Design the pinion on the motor of a small servo. All heights are from the motor's mounting face.

- Motor shaft: 1.5 mm h6, plain, ending at 4.4 mm. The motor's boss ends at 1.2 mm.
- Driven wheel: 50 teeth, module 0.3, 20 degrees, profile shift −0.4, with its face from 3.0 to 4.2 mm. Centre distance 9.0 mm, reduction 5:1. The wheel's teeth already give the backlash.
- Housing: a 5.1 mm bore round the shaft, closed at 4.9 mm.

It turns at up to 19,200 rpm, reverses constantly and passes 6 mN m at stall. It lives in grease and must never slip on the shaft. Yearly need: 30,000.

A 5:1 reduction against 50 teeth gives 10. So few teeth would be undercut, so they get a shift of +0.4, which also matches the wheel's −0.4 and keeps the centres at 9.0 mm.

The shaft is plain, so the pinion must hold by a press fit. Between the 2.49 mm root circle and the bore only 0.5 mm of metal remains. That thin rim is the reason for heat-treated 42CrMo4 bar. The bore is reamed to 1.48 mm, up to about 0.02 mm tight. At the loosest fit, 0.004 mm, I estimate a grip of about 0.1 N m against the 6 mN m needed, to be confirmed by test. At the tightest, 0.02 mm, the bore is stretched by over 1%, and this steel yields at about 0.4%. The rim then gives a little and still grips, but the test must also show that it doesn't crack.

A length of 2.2 mm, flush with the shaft's end, overlaps the wheel by 0.8 mm below and 0.2 mm above. A 60-degree mouth, 1.85 mm wide, starts the pinion straight on the shaft. The teeth are hobbed right through.

CAD program (CadQuery, mm):

```python
"""Motor pinion. Its lower end is z = 0, which lies 2.2 mm above the motor's mounting face."""

import math
import cadquery as cq

MOTOR_PINION = (0.3, 10, 0.4)
PRESSURE_ANGLE = 20  # of the mesh
BORE_MOUTH, MOUTH_ANGLE = 1.85, 60  # the lead-in of the bore
MOTOR_PINION_L = 2.2
MOTOR_PINION_BORE = 1.48


def tip_d(gear):
    module, teeth, shift = gear
    return module * (teeth + 2 + 2 * shift)


def root_d(gear):
    module, teeth, shift = gear
    return module * (teeth - 2.5 + 2 * shift)


def polar(radius, degrees):
    return radius * math.cos(math.radians(degrees)), radius * math.sin(math.radians(degrees))


def flank(gear):
    """(radius, half the tooth's angle) from root to tip along the involute."""
    module, teeth, shift = gear
    alpha = math.radians(PRESSURE_ANGLE)
    pitch_r = module * teeth / 2
    base_r, root_r, top_r = pitch_r * math.cos(alpha), root_d(gear) / 2, tip_d(gear) / 2
    thickness = module * (math.pi / 2 + 2 * shift * math.tan(alpha))
    start_r = max(base_r, root_r)
    points = []
    for radius in (start_r, (2 * start_r + top_r) / 3, top_r):
        roll = math.acos(base_r / radius)
        points.append((radius, math.degrees(thickness / 2 / pitch_r + math.tan(alpha) - alpha - math.tan(roll) + roll)))
    return [(root_r, points[0][1])] * (root_r < start_r) + points


def gear_outline(gear):
    """Spur teeth, the first one centred on +x."""
    points, pitch = flank(gear), 360 / gear[1]
    (root_r, root_a), (top_r, _) = points[0], points[-1]
    outline = cq.Workplane("XY").moveTo(*polar(root_r, -root_a))
    for k in range(gear[1]):
        middle = k * pitch
        rise = [polar(r, middle - a) for r, a in points]
        fall = [polar(r, middle + a) for r, a in reversed(points)]
        if len(points) > 3:
            outline = outline.lineTo(*rise[1])
        outline = (
            outline.threePointArc(*rise[-2:])
            .threePointArc(polar(top_r, middle), fall[0])
            .threePointArc(*fall[1:3])
        )
        if len(points) > 3:
            outline = outline.lineTo(*fall[3])
        outline = outline.threePointArc(
            polar(root_r, middle + pitch / 2), polar(root_r, middle + pitch - root_a)
        )
    return outline.close()


def make_motor_pinion():
    return (
        gear_outline(MOTOR_PINION)
        .extrude(MOTOR_PINION_L)
        .faces("<Z")
        .workplane(origin=(0, 0, 0))
        .cskHole(MOTOR_PINION_BORE, BORE_MOUTH, MOUTH_ANGLE)
    )


result = make_motor_pinion()
```
